Between the inner wing and the tip of a 4.2 kg drone sits a panel that carries 15 N of lift in a 3 g pull-up, or 2.3 N m at its inner joint. In millimetres from the centre line and the root's leading edge, it runs from X 485 (chord Y 103 to 273, 23 mm thick) to X 672 (chord Y 208 to 350, 18.5 mm thick), and both neighbours have 0.8 mm skins. The tip has a spigot that reaches 12 mm into the panel's outer end, ahead of the aileron, so web and strips must stop short of X 660. Two carbon strips, 6 × 1 mm, must run unbroken from the inner wing to about X 650 at 19 % of the chord, above and below a web in the inner wing. An aileron swings ±20° behind a line from X 485, Y 230 to X 655, Y 305, on a 2 mm carbon rod that ends just beyond it. It must work at −20 °C; 30 are built a year.

The strips settle the structure. They lie about 20 mm apart, so 2.3 N m puts 115 N into each, or 19 MPa. The skin can therefore stay at 0.8 mm, and I sinter the whole panel in PA12 with its web and a rib at X 575. Holes in the rib let the powder out.

Grooves 6.3 mm wide and 1.15 mm deep take the strips flush with the skin, with room for glue. At the inner joint a spigot reaches 12 mm into the neighbour with 0.15 mm of glue gap. It is forked, because a plain spigot would cut through the inner wing's web just where the strips need it.

The aileron's bay has its own 0.8 mm wall. At the outer end a boss holds the hinge rod in a bore drilled to 2.05 mm. The bore runs almost 3 mm past the rod's end, since the plastic shrinks in the cold and the carbon doesn't.

The model, in FreeCAD:

```python
"""Right outer panel."""

import math
import FreeCAD as App
import Part
from FreeCAD import Vector

GLUE = 0.15  # bond line
SKIN = 0.8  # wall of the sintered wing and tail
EDGE = 0.5  # half the thickness of their trailing edges
CROWN = 1.5 * math.sqrt(3)  # makes an airfoil's crest its stated height
LEAN = 0.07  # draft at the leading edge
FAR = 900  # beyond everything
PANEL_X, TIP_X = 302, 672
PANEL_ROWS = [(0, 0, 198, 15, 13), (-10, 208, 350, 10.5, 8)]  # root and tip: z, front, rear, height above and below the chord
COLD_ROOM = 2  # beyond the ends of joiners and hinge rods: the plastics shrink in the cold, carbon doesn't
PANEL_JOINT = 485  # each panel is three prints, bonded and filled
PANEL_RIB, RIB_HOLES, SPAR, SPIGOT = 575, ((0.09, 8), (0.47, 13), (0.33, 13)), (0.19, SKIN), 12  # holes and spar: share of the chord, size
CAP_X, CAP = 320, (375, 6, 1)
AILERON_YS, AILERON_START, AILERON_SPAN = (150, 312), 116, 270  # hinge line at root and tip; lengths along it
NOSE_R = 2.5
HINGE_GAP = 0.7
PIN_D = 2
PIN_L = 16
PIN_BORE = 2.05
KEEPER = 3  # a screw and washer beside the hinge rod keep it in: depth of their seat


def block(x0, x1, y0, y1, z0, z1):
    return Part.makeBox(x1 - x0, y1 - y0, z1 - z0, Vector(x0, y0, z0))


def rod(d, a, b):
    return Part.makeCylinder(d / 2, (b - a).Length, a, b - a)


def slab(x0, x1):
    return block(x0, x1, -FAR, FAR, -FAR, FAR)


def frame(origin, x_dir, z_dir):
    return App.Placement(origin, App.Rotation(x_dir, z_dir.cross(x_dir), z_dir, "ZXY"))


def steps(a, b, count):
    return [a + (b - a) * k / count for k in range(count + 1)]


def solve(f, a, b):
    """Where f, which is negative at a and positive at b, is zero."""
    for _ in range(36):
        a, b = ((a + b) / 2, b) if f((a + b) / 2) < 0 else (a, (a + b) / 2)
    return (a + b) / 2


def panel_row(x):
    t = (x - PANEL_X) / (TIP_X - PANEL_X)
    return [a + (b - a) * t for a, b in zip(*PANEL_ROWS)]


def airfoil(s, side, t, inset=0.0):
    """The point t (0 at the leading edge, 1 at the trailing edge) of the upper (1) or lower (-1) skin, inset square to it: y and distance from the chord."""
    def point(s, t):
        _, front, rear, up, down = panel_row(s)
        high = CROWN * (up if side > 0 else down)
        return complex(front + (rear - front) * t * t + LEAN * high * t * (1 - t) ** 2, high * t * (1 - t * t) + EDGE * t * t)
    p = point(s, t)
    if inset:
        along, out = point(s, t + 1e-5) - p, point(s + 0.5, t) - point(s - 0.5, t)
        inward = -1j * along / abs(along)
        p += inward * inset * math.hypot(1, (out * inward.conjugate()).real)
    return p.real, p.imag


def half_section(s, side, inset=0.0, least=0.0):
    """Points on one skin of a section, from front to rear, as far as it stays the least distance from the chord."""
    high = lambda t: airfoil(s, side, t, inset)[1] - least
    a, b = (solve(high, 0, 0.57), solve(high, 1.02, 0.57)) if inset > 0 else (0, 1)
    points = [airfoil(s, side, t, inset) for t in steps(a, b, 12)]
    if inset > 0:
        points[0], points[-1] = (points[0][0], least), (points[-1][0], least)
    z0 = panel_row(s)[0]
    return [Vector(s, y, z0 + side * z) for y, z in points]


def spline(points):
    curve = Part.BSplineCurve()
    curve.interpolate(Points=points, Parameters=[float(k) for k in range(len(points))])
    return curve.toShape()


def profile(s, inset):
    least = 0.3 if inset > 0 else 0.0
    upper = half_section(s, 1, inset, least)
    lower = half_section(s, -1, inset, least)[::-1]
    edges = [spline(upper), Part.LineSegment(upper[-1], lower[0]).toShape(), spline(lower)]
    if inset > 0:
        edges.append(Part.LineSegment(lower[-1], upper[0]).toShape())
    return Part.Wire(edges)


def lofted(a, b, count, inset=0.0):
    """A lifting surface between two stations; with an inset, the room inside it."""
    return Part.makeLoft([profile(s, inset) for s in steps(a, b, count)], True, False, False, 8)


def on_chord(x, share):
    """A point in the wing panel, at this share of its chord."""
    z, front, rear = panel_row(x)[:3]
    return Vector(x, front + (rear - front) * share, z)


SWEEP = (on_chord(TIP_X, 0) - on_chord(PANEL_X, 0)).normalize()  # along the leading edge
HINGE_ROOT, HINGE_TIP = [Vector(x, y, panel_row(x)[0] + 0.8) for x, y in zip((PANEL_X, TIP_X), AILERON_YS)]
SPAN = (HINGE_TIP - HINGE_ROOT).normalize()
AILERON = frame(HINGE_ROOT + SPAN * AILERON_START, SPAN, SPAN.cross(Vector(0, 1, 0)))
HINGE_ROD = AILERON_START + AILERON_SPAN + 7 - KEEPER  # goes in from the wing's root


def on_hinge(d, a, b):
    return rod(d, HINGE_ROOT + SPAN * a, HINGE_ROOT + SPAN * b)


def cutout(length, wall=0.0):
    """Where a control surface swings; with a wall."""
    box = block(-HINGE_GAP - wall, length + HINGE_GAP + wall, -NOSE_R - HINGE_GAP - wall, 120, -22, 22)
    return box.transformed(AILERON.toMatrix())


def panel_skin(inset=0.0):
    if inset > 0:
        return lofted(PANEL_X + 1.2, TIP_X + 1, 3, inset)
    return lofted(PANEL_X, TIP_X, 3)


def spigot(x, inset, over):
    """Reaches inboard from a joint in the wing, ahead of the aileron, and is pushed home along the leading edge."""
    hinge = HINGE_ROOT.y + SPAN.y / SPAN.x * (x - SPIGOT - PANEL_X)
    plug = Part.Face(profile(x + over, inset)).extrude(SWEEP * (-(SPIGOT + 2 * over) / SWEEP.x))
    return plug.common(block(x - SPIGOT - over + 1.2, FAR, -FAR, hinge - 6 - inset, -FAR, FAR))


def cap_place(side):
    """Where a spar cap starts in the upper or lower skin: X along it, Z out of the skin."""
    def spot(x, t):
        y, z = airfoil(x, side, t)
        return Vector(x, y, panel_row(x)[0] + side * z)
    t = math.sqrt(SPAR[0])
    along = (spot(TIP_X, t) - spot(CAP_X, t)).normalize()
    out = (along.cross(spot(PANEL_JOINT, t + 0.01) - spot(PANEL_JOINT, t - 0.01)) * side).normalize()
    return frame(spot(CAP_X, t), along, out)


def cap_grooves(wall=0.0):
    """The grooves for both spar caps; with a wall, their beds."""
    (long, wide, thick), grow = CAP, GLUE + wall
    groove = block(-grow, long + grow, -wide / 2 - grow, wide / 2 + grow, -thick - grow, 2)
    return [groove.transformed(cap_place(side).toMatrix()) for side in (1, -1)]


def spar_web(x0, x1, thick=SPAR[1]):
    a, b = [on_chord(x, SPAR[0]) for x in (x0, x1)]
    points = [Vector(p.x, p.y + s * thick / 2, -40) for p, s in ((a, -1), (b, -1), (b, 1), (a, 1), (a, -1))]
    return Part.Face(Part.makePolygon(points)).extrude(Vector(0, 0, 80))


def outer_panel():
    """The wing panel outboard of its joint."""
    holes = [rod(d, on_chord(PANEL_RIB, share) + Vector(-1, 0, 0.5), on_chord(PANEL_RIB, share) + Vector(1, 0, 0.5)) for share, d in RIB_HOLES]
    rib = slab(PANEL_RIB - SKIN / 2, PANEL_RIB + SKIN / 2).cut(holes)
    end = AILERON_START + AILERON_SPAN
    solid = [rib, slab(PANEL_JOINT, PANEL_JOINT + 1.6), spar_web(PANEL_X, TIP_X - SPIGOT - 2), *cap_grooves(SKIN)]
    solid += [cutout(AILERON_SPAN, SKIN), on_hinge(PIN_D + 2 * 1.6, end, end + PIN_L / 2 + COLD_ROOM + 1.6)]
    part = panel_skin().cut(panel_skin(SKIN).cut(solid))
    part = part.cut(cutout(AILERON_SPAN))
    part = part.cut([on_hinge(PIN_BORE, 0, KEEPER + HINGE_ROD + 1 + COLD_ROOM), *cap_grooves()])
    return part.common(slab(PANEL_JOINT + 0.2, FAR))


def make_right_outer_panel():
    """Its spigot is forked, so that the spar runs unbroken through the joint."""
    fork = lambda wall: spar_web(PANEL_X, TIP_X, (CAP[1] + 3.2 + 2 * wall) / SWEEP.x)
    part = outer_panel()
    part = part.fuse(spigot(PANEL_JOINT, SKIN + GLUE, 1.2).cut(fork(0))).removeSplitter()
    part = part.cut(spigot(PANEL_JOINT, 2 * SKIN + GLUE, 4).cut(fork(SKIN)))
    return part.removeSplitter()


result = make_right_outer_panel()
Part.show(result)
```
